Design the bush that carries the air throttle's spindle in the foot of a spray gun's grip. Distances are in mm from the port's face, positive outward.

- Port: M12 × 1, 15.5 deep, with a 12.2 bore over the first 2 for a 9.5 × 1.5 O-ring. The face is 18 wide. Fitted at 12 N m, with a 14 spanner.
- Spindle: M6 × 0.75 thread. Its 7.9 head carries a 6 × 1 O-ring that needs an 8 H8 bore. The O-ring's groove lies between -10.2 and -8.9 with the throttle open, and 3 further in when shut.
- The head's shoulder, 7.3 across, must stop at -7.5 when open, so that air at 7 bar (35 N) cannot drive the spindle out.
- Knob: pressed on the spindle, with a 7.4 shank that comes in to 1 when shut; its wider head comes in to 13.
- Hand use, gun wash, 10,000 a year.

The spindle goes in from the inner end, so the bush is stepped. An 8 mm bore, open inward, takes the head and its O-ring; an M6 × 0.75 thread beyond it takes the screw. The step between them, at -7.5 mm, is the stop that keeps the spindle in.

The 8 mm bore is full size from -13.3 mm, so the O-ring stays inside it even when shut. The bore's mouth opens to 8.6 mm to let the O-ring in uncut.

Brass turns cleanly and lets an aluminium spindle run without seizing; chrome protects the outside. Under the shoulder a 9.8 mm relief ends the outer thread and holds the port's O-ring, squeezed by 20%. The outer end is bored 7.7 mm to swallow the knob's shank, with 0.3 mm to spare when shut. It is 8 mm high, with milled flats 14 mm across above a round shoulder.

The part in CadQuery (millimetres):

```python
"""Throttle bush."""

from math import cos, radians, tan
import cadquery as cq

POINT = tan(radians(31)) / 2  # length of a drill's point per diameter
HEX_AF, BUSH_HEX_H = 14, 5.2
PORT_GROOVE = [(9.8, -2), (9.8, 0)]
PORT_END = [(10.6, -14), (12, -13.3), (12, -2), *PORT_GROOVE]
SPINDLE_D = 8
SPINDLE_STOP = -7.5
BUSH_BORE = [(8.6, -14), (SPINDLE_D, -13.3), (SPINDLE_D, SPINDLE_STOP)]
THROTTLE_BUSH = [*PORT_END, (15.4, 0), (15.4, 7.4), (13.6, 8)]

profile = THROTTLE_BUSH
top = profile[-1][1]

# a valve bush's thread for the spindle and room for the knob, up to its outer end
bush_holes = [
    (6, SPINDLE_STOP),
    (6, 0.7 - (7.7 - 6) * POINT),
    (7.7, 0.7),
    (7.7, top - (8.3 - 7.7) / 2),
    (8.3, top),
]

section = profile + (BUSH_BORE + bush_holes)[::-1]
bush = (
    cq.Workplane("XZ")
    .polyline([(d / 2, z) for d, z in section])
    .close()
    .revolve(360, (0, 0, 0), (0, 1, 0))
)

flats = (
    cq.Workplane("XY", origin=(0, 0, top - BUSH_HEX_H))
    .circle(HEX_AF)
    .polygon(6, HEX_AF / cos(radians(30)))
    .extrude(BUSH_HEX_H)
)

result = bush.cut(flats)
```
